Under our water tank a 300 W heater runs at up to 180 °C, and the air below it is at about 50 °C. Keep that heat out of the case.

Datum: centre of the heater's clamp plate, on its lower face. The plate is 170 × 64; the case's floor is 30 below. A thermostat bulb at x 113 to 119, y ±45, stands 1 below datum level. A sensor, on a stud at (-112, -18) that reaches 3 down, lies at x -118 to -106, y -36 to -12. Both should be covered too. Studs at (±60, ±20), (99, 0) and (-112, 18) reach 13 down and carry nuts 8.1 across. A terminal block, 24 × 12, projects at the centre with its wires. It must come off for repair. 3,000 a year.

At 180 °C most foams are out, so I choose glass-fibre felt, which is also soft enough to close over the bulb, the sensor and the 3 mm end of the sensor's stud. A steel-rule die cuts it from 10 mm sheet in one stroke.

Ten millimetres keeps the loss below the heater small: 0.05 × 0.0109 m² × 130 K / 0.01 m = 7 W of 300 W. It also leaves 3 mm of each of the six longer studs showing, enough for a push-on clip that can be taken off again, and 20 mm of air above the case's floor.

The pad is 300 × 126 with 35 mm corners, so it reaches well past the bulb at one end and the sensor at the other. Six 10 mm holes clear the nuts, so the felt lies against the plate. A 30 × 18 window lets the terminal block and its wires through.

The part in build123d (millimetres):

```python
"""Insulation. z = 0 is the pad's lower face, 10 below the brief's datum."""

from build123d import *

LEAD_WINDOW = (30, 18, 3)
FELT_T, PAD, PAD_HOLE = 10, (300, 126, 35), 10
HEATER_STUDS = [(x, y) for x in (-60, 60) for y in (-20, 20)]
CLIP_STUD = (99, 0)
EARTH_STUD = (-112, 18)
PAD_STUDS = [*HEATER_STUDS, CLIP_STUD, EARTH_STUD]


def holes(places, d):
    with Locations(*places):
        Circle(d / 2, mode=Mode.SUBTRACT)


t = FELT_T
outline = PAD
studs = PAD_STUDS
stud_hole = PAD_HOLE

with BuildPart() as layer:
    with BuildSketch():
        RectangleRounded(*outline)
        RectangleRounded(*LEAD_WINDOW, mode=Mode.SUBTRACT)
        holes(studs, stud_hole)
    extrude(amount=t)

result = layer.part
```
